On the left of a sewer crawler's folding camera mount, this pivot also leads six wires, 2.3 mm as a bundle, from the fixed lid into the moving arm. Measured inward from the arm's outer face, it is fixed in an 11 mm bore down to 23.8, with a 12.5 mm counterbore 1.5 deep at the start and a wire room crossing the bore from 10 to 19; it turns in the lid's 10 mm bore, whose mouth is countersunk to 11.6 mm, from 24 to 30.5, where the lid's inner room begins. The arm swings 90°, a head-on bump puts 700 N across the pivot, water must stay out against 1 bar of air inside, and workshops must be able to draw it. 150 a year.

Wires, seal and load share one small shaft, so I turn it from 303 stainless, which machines easily and doesn't rust in the wet gap between arm and lid.

The body is 11.03 mm for a press fit in the arm and steps down to a 9.94 mm journal. A 1 mm O-ring sits on the journal in an 8.5 mm groove; it stands 10.5 mm across, so it passes the arm's 11 mm bore without being scraped. The body is pressed in with sealant on both sides of the wire room, as the press fit alone can't be trusted to hold the air in and the water out. 

A 6 mm bore runs in from the inner end and stops at 10 mm, so the outer end stays closed. Half the wall is milled away from 10 to 19, where the wires turn off into the arm's room. Held by the arm's bore on both sides, the half that is left sees 700 × 5.5 / 25 = 154 MPa. The bore's mouth is countersunk for the wires. The 12 mm head sets the depth, and a blind M5 thread in it, 5 mm deep, takes a puller. The press fit grips 12 mm of length with about 55 MPa, so at a friction of 0.15 it takes 55 × π × 11 × 12 × 0.15 = 3.4 kN to draw, and the sealant adds to that. An M3 screw of class 8.8 would yield at 5.03 × 640 = 3.2 kN, before the trunnion moves; an M5 screw yields only at 14.2 × 640 = 9.1 kN, and its hole still leaves 1.9 mm of metal before the wires' bore.

The model, in build123d:

```python
"""Hollow trunnion. Pressed into the left ear, it turns in the lid's nose. The wires run along its bore and leave by its window; z runs inward from its head."""

import math
from build123d import *

X, Y, Z = Vector(1, 0, 0), Vector(0, 1, 0), Vector(0, 0, 1)
CUT = Mode.SUBTRACT
PRESS = 0.03
PLAY = 0.06
LEAD_IN = 0.4
DRILL_POINT = 140
PITCH = {1.6: 0.35, 2: 0.4, 2.5: 0.45, 3: 0.5, 4: 0.7, 5: 0.8, 6: 1, 8: 1.25, 12: 1.75}  # ISO 261
NOSE_X = 13
NOSE_ROOM_X = 6.5
CURB_X = 25
ARM_X = 37
FORK_GAP_X = (-CURB_X, NOSE_X + 0.2)
EAR_ROOM = ((18, 27), (95, 129), 13)
TRUNNION_D = 10
TRUNNION_HEAD = (12, 1.5)
TRUNNION_BORE = 6
TRUNNION_RING = (8.5, 1)
TRUNNION_SEAT = 11  # the O-ring passes it untouched
PULL_THREAD = (5, 5)  # an M3 screw would yield before the press fit lets go


def both(half):
    return -half, half


def length(span):
    return span[-1] - span[-2]


def facing(at, way, x=None):
    """The place at a point whose z axis points along way."""
    return Location(Plane(origin=at, x_dir=x, z_dir=way))


def outline(corners):
    """A closed outline. A third number rounds that corner, or bevels it if it is negative."""
    face = Face(Wire.make_polygon([c[:2] for c in corners]))
    for u, v, size in (c for c in corners if len(c) > 2 and c[2]):
        corner = [min(face.vertices(), key=lambda p: math.hypot(p.X - u, p.Y - v))]
        face = face.fillet_2d(size, corner) if size > 0 else face.chamfer_2d(-size, -size, corner)
    return Sketch([face if face.normal_at().Z > 0 else -face])


def oblong(u, v, corner=0):
    return outline([(u[0], v[0], corner), (u[1], v[0], corner), (u[1], v[1], corner), (u[0], v[1], corner)])


def pad(sketch, span, along=Z, mode=Mode.ADD):
    """Extrudes a sketch over a span. It is drawn in (y, z) along X, in (x, z) along Y and in (x, y) along Z."""
    plane = Plane.YZ if along == X else Plane.XZ if along == Y else Plane.XY
    extrude(Pos(along * min(span)) * (plane * sketch), abs(length(span)), dir=along, mode=mode)


def turn(corners, place=Location(), mode=Mode.ADD):
    """Revolves an outline of (radius, z) about the z axis of a place."""
    revolve(place * (Plane.XZ * outline(corners)), Axis.Z.located(place), mode=mode)


def steps(*rounds, edge=LEAD_IN):
    """The corners of turned steps, one after the other, with a lead-in at both ends."""
    corners = [(d / 2, z) for d, *span in rounds for z in span]
    return [(*corners[0], -edge), *corners[1:-1], (*corners[-1], -edge)]


def shaft(*rounds, edge=LEAD_IN, place=Location(), mode=Mode.ADD):
    turn([(0, rounds[0][1]), *steps(*rounds, edge=edge), (0, rounds[-1][2])], place, mode)


def drill(points, way, *stages, point=False, sink=0, angle=DRILL_POINT):
    """Holes that start at the points and run along way. A stage is (diameter, depth); sink is a 90 degree countersink's diameter."""
    corners, top = [(0, 0)], 0
    for d, depth in stages:
        corners += [(d / 2, top), (d / 2, depth)]
        top = depth
    if sink:
        corners[1:2] = [(sink / 2, 0), (stages[0][0] / 2, (sink - stages[0][0]) / 2)]
    corners.append((0, top + point * d / 2 / math.tan(math.radians(angle / 2))))
    tool = Solid.revolve(Plane.XZ * outline(corners).face(), 360, Axis.Z)
    add([facing(p, way) * tool for p in points], mode=CUT)


def tap(points, way, d, depth):
    """Blind tapped holes, with the core hole running on under the thread."""
    drill(points, way, (d, depth), (d - PITCH[d], depth + 1.6 * PITCH[d]), point=True)


def ring_groove(ring, z):
    """The step that is the groove for an O-ring (bore, cord) on a shaft."""
    return ring[0], z - 0.7 * ring[1], z + 0.7 * ring[1]


head, ear, end = TRUNNION_HEAD[1], ARM_X - FORK_GAP_X[1], ARM_X - NOSE_ROOM_X
groove, journal = ring_groove(TRUNNION_RING, (ear + end) / 2), TRUNNION_D - PLAY
window = (ARM_X - EAR_ROOM[0][1], ARM_X - EAR_ROOM[0][0])
with BuildPart() as part:
    shaft((TRUNNION_HEAD[0], 0, head), (TRUNNION_SEAT + PRESS, head, ear - 1), (journal, ear, groove[1]), groove, (journal, groove[2], end))
    drill([(0, 0, end)], -Z, (TRUNNION_BORE, end - window[0]), point=True, sink=TRUNNION_BORE + 1)
    pad(oblong((0, TRUNNION_D), window), both(TRUNNION_D), Y, CUT)
    tap([(0, 0)], Z, *PULL_THREAD)

result = part.part
```
